The last motor of a welding robot rides on the wrist, close to the car bodies. Its power socket stands on the outer side and needs a shield against knocks and spatter.

Measured from the wrist's centre, x to the rear, y across, z up:
- Fixing: a flat boss at y = −141 with M6 threads at x = −128, z = 6 and 52. The boss ends at x = −114 and at z = 76.
- Socket: x from −84 to −24, z from −20 to 30, reaching out to y = −136. The plug's nut follows, to x = −5.
- Cover these from the side, and from above between y = −120 and −90.
- The plug's cable leaves upward at x = 11 and must stay free.
- Keep it light: it hangs at the end of the arm.

The boss already stands 5 mm further out than the socket, so a flat sheet screwed to it clears everything without a spacer. I use 3 mm mild steel, held by the two M6 screws at its front end.

At the socket's height the side plate runs back to x = 2, past the plug's nut but short of the cable. Its lower edge slopes down to z = −38, 18 mm below the socket.

Above, a flange turns in to y = −84. It lies at z = 78, and starts at x = −108, so it clears the boss both ways. The bend is cut away for 76 mm in the middle, as far in as y = −125. Two tabs of 16 and 18 carry the flange, which saves weight and leaves little to bend.

The plate has no tail further down. One to z = −103 would cover neither socket nor plug, which end at z = −20, and nothing would be fixed to it. It would add about 90 g to the guard's 440, too much for a piece that is to be light. The piece is laser-cut, bent once, tumbled and powder-coated.

The model, in OpenSCAD:

```openscad
// Motor guard.

$fn = 96;

CLEARANCE = 6.6;  // M6
SHEET = 3;
BEND = 1.2 * SHEET;  // inner radius

GUARD_AT = [-128, -141, 29];
GUARD_SCREWS = [-23, 23];
GUARD_TOP = 78;
GUARD_BACK = 2;

y = GUARD_AT[1];
eps = 1;

function xy(c) = [c[0], c[1]];
function unit(v) = v / norm(v);

// The points of a corner (x, y) or (x, y, radius) between its neighbours.
function corner(before, c, after) =
    len(c) < 3 ? [c] :
    let (
        here = xy(c),
        r = c[2],
        a = unit(xy(before) - here),
        b = unit(xy(after) - here),
        half = acos(a * b) / 2,
        centre = here + unit(a + b) * r / sin(half),
        start = here + a * r / tan(half) - centre,
        turn = sign(a[1] * b[0] - a[0] * b[1]) * (180 - 2 * half),
        steps = ceil($fn * abs(turn) / 360)
    )
    [for (i = [0 : steps])
        let (w = turn * i / steps)
        centre + [start[0] * cos(w) - start[1] * sin(w),
                  start[0] * sin(w) + start[1] * cos(w)]];

// A face from corners (x, y) or (x, y, radius).
module outline(corners) {
    n = len(corners);
    polygon([for (k = [0 : n - 1])
        each corner(corners[(k + n - 1) % n], corners[k], corners[(k + 1) % n])]);
}

module plate() {
    translate([0, y, 0])
        rotate([90, 0, 0])
            linear_extrude(SHEET)
                outline([
                    [-143, 68],
                    [-143, -12, 4],
                    [-55, -38, 40],
                    [GUARD_BACK, -38, 4],
                    [GUARD_BACK, 68]
                ]);
}

// Bent sheet along the top.
module fold() {
    translate([-108, 0, 0])
        rotate([90, 0, 90])
            linear_extrude(GUARD_BACK + 108)
                outline([
                    [y - SHEET, 64],
                    [y - SHEET, GUARD_TOP + SHEET, BEND + SHEET],
                    [-84, GUARD_TOP + SHEET],
                    [-84, GUARD_TOP],
                    [y, GUARD_TOP, BEND],
                    [y, 64]
                ]);
}

difference() {
    union() {
        plate();
        fold();
    }

    translate([-92, y - 5, 58])
        cube([76, 21, 32]);

    // Screw holes
    for (z = GUARD_SCREWS)
        translate(GUARD_AT + [0, eps, z])
            rotate([90, 0, 0])
                cylinder(d = CLEARANCE, h = SHEET + 2 * eps);
}
```
